A sample robot's lift carries the swivel bearing and motor of its arm, less than 1 kg in all. Let the vertical swivel axis be x = y = 0, and the centre of the lift's rail carriage z = 0. The carriage's face is at x = 32 mm, with four M3 threads at y = ±10, z = ±7.5. A bearing hub with a 22 mm pilot, 4 mm long, stands on the axis, with four M3 screws on a 15 mm radius.

The size 14 stepper (22 mm pilot, M3 on a 26 mm square) stands at x = −47.6 and needs ±1 mm to tension its belt. Its pulleys' rims turn below z = −23. A 6 mm lead screw passes at (24, −29); its nut has an 8.2 mm barrel and two M2.5 screws on a 6.5 mm radius. Two M5 × 0.5 sensors watch the rail's base and the pulley. Yearly quantity: 60.

Bearing, motor and nut all want a horizontal plate, while the carriage wants a vertical one. A single angle milled from 6061 keeps the two square, with no joint to slip.

The plate is 8 mm thick, with its underside at z = −21, so the pulleys run 2 mm below. The hub drops into a 22.05 mm bore. The motor stands on top, and its pilot and screws lie in slots that allow ±1 mm. The screw heads are sunk 3.3 mm into the underside, clear of the belt.

A 7 mm wall, 39 mm wide, rises 38 mm against the carriage. With 10 N acting 60 mm away it sees 600 N mm / 318 mm³, about 2 MPa.

One corner of the plate reaches out to the lead screw, where an 8.5 mm hole clears the nut's barrel. Both sensors screw straight into the bracket, one in the wall and one between hub and motor.

The part in FreeCAD (millimetres):

```python
"""Lift bracket. Drawn with x = y = 0 on the swivel axis and z = 0 at the plate's underside, 21 mm below the carriage's centre.

SWIVEL_X, LIFT_Z and the like are places in the whole machine, and count from its own origin.
"""

import math
import FreeCAD as App
import Part
from FreeCAD import Vector

X = Vector(1, 0, 0)
Z = Vector(0, 0, 1)
SWIVEL_X, SWIVEL_Y = -57, 137
UPRIGHT_X = -12
LIFT_CARRIAGE_Z = 261
LIFT_Z = 240
LIFT_T = 8
LIFT_SCREW_X = -33
LIFT_SCREW_Y = 108
BELT_C = 47.6
BELT_SET = 1  # the motor slides so far each way to tension it
CLEARANCE = {1.6: 1.8, 2: 2.4, 2.2: 2.6, 2.5: 2.9, 2.9: 3.4, 3: 3.4, 4: 4.5, 5: 5.5, 6: 6.6, 8: 9}
NEMA = {17: (42.3, 31, 3), 14: (35, 26, 3), 11: (28, 23, 2.5)}  # side, hole pitch, thread
RAILS = {  # rail height, hole pitch; carriage height, width, length, hole pitch along and across
    12: (8, 25, 13, 27, 34.7, 15, 20), 15: (10, 40, 16, 32, 42.1, 20, 25)}


def polar(radius, angle):
    return radius * math.cos(math.radians(angle)), radius * math.sin(math.radians(angle))


def corners(dx, dy):
    return [(i * dx / 2, j * dy / 2) for i in (-1, 1) for j in (-1, 1)]


def block(x0, x1, y0, y1, z0, z1):
    return Part.makeBox(x1 - x0, y1 - y0, z1 - z0, Vector(x0, y0, z0))


def disc(d, z0, z1, x=0, y=0):
    return Part.makeCylinder(d / 2, z1 - z0, Vector(x, y, z0), Z)


def prism(points, start, end):
    """A polygon, extruded along z; a point's third number rounds that corner."""
    plain = [Vector(p[0], p[1], start) for p in points]
    solid = Part.Face(Part.makePolygon(plain + plain[:1])).extrude(Z * (end - start))
    for p in points:
        if len(p) > 2:
            middle = Vector(p[0], p[1], (start + end) / 2)
            solid = solid.makeFillet(p[2], [e for e in solid.Edges if e.CenterOfMass.distanceToPoint(middle) < 0.01])
    return solid


def seat(d, depth, top, lead=0.5):
    """A bore with a lead-in, sunk along -z."""
    return [disc(d, top - depth, top), Part.makeCone(d / 2, d / 2 + lead, lead, Vector(0, 0, top - lead), Z)]


def slot(width, travel, depth, x, y):
    """A slot along x, cut up from the underside; travel is how far it runs each way."""
    r = width / 2
    a, b = Vector(x - travel, y - r, 0), Vector(x + travel, y - r, 0)
    c, d = Vector(x + travel, y + r, 0), Vector(x - travel, y + r, 0)
    wire = Part.Wire([
        Part.LineSegment(a, b).toShape(),
        Part.Arc(b, Vector(x + travel + r, y, 0), c).toShape(),
        Part.LineSegment(c, d).toShape(),
        Part.Arc(d, Vector(x - travel - r, y, 0), a).toShape(),
    ])
    return Part.Face(wire).extrude(Z * depth)


face, (nut_x, nut_y) = UPRIGHT_X - RAILS[12][2] - SWIVEL_X, (LIFT_SCREW_X - SWIVEL_X, LIFT_SCREW_Y - SWIVEL_Y)
tail = -BELT_C - NEMA[14][0] / 2 - BELT_SET - 1

plate = prism([(tail, -20, 3), (nut_x - 11, -20, 5), (nut_x - 11, nut_y - 11, 6), (face, nut_y - 11, 3), (face, 25), (tail, 25, 3)], 0, LIFT_T)
bracket = plate.fuse(block(face - 7, face, -14, 25, 0, 38)).removeSplitter()

cuts = seat(22.05, LIFT_T, LIFT_T)
screws = [(x - BELT_C, y) for x, y in corners(NEMA[14][1], NEMA[14][1])]
for width, depth, places in ((22.1, LIFT_T, [(-BELT_C, 0)]), (3.2, LIFT_T, screws), (6.5, 3.3, screws)):  # NEMA 14 pilot, screws and their heads
    cuts += [slot(width, BELT_SET, depth, x, y) for x, y in places]
cuts.append(disc(8.5, 0, LIFT_T, nut_x, nut_y))

# Hub screws, M3
for angle in (45, 135, 225, 315):
    cuts.append(disc(3, 0, LIFT_T, *polar(15, angle)))

# Lift nut screws, M2.5
for angle in (-45, 135):
    x, y = polar(6.5, angle)
    cuts.append(disc(2.5, 0, LIFT_T, nut_x + x, nut_y + y))

# Lift carriage screws, M3
carriage_z = LIFT_CARRIAGE_Z - LIFT_Z
for z, y in corners(*RAILS[12][5:]):
    cuts.append(Part.makeCylinder(CLEARANCE[3] / 2, 10, Vector(face - 7, y, carriage_z + z), X))

# Lift and swivel sensors
cuts.append(Part.makeCylinder(5 / 2, 9, Vector(face - 8, 20, carriage_z), X))  # M5 x 0.5
cuts.append(disc(5, 0, LIFT_T, -24, 0))

for tool in cuts:
    bracket = bracket.cut(tool)

result = bracket.removeSplitter()
Part.show(result)
```
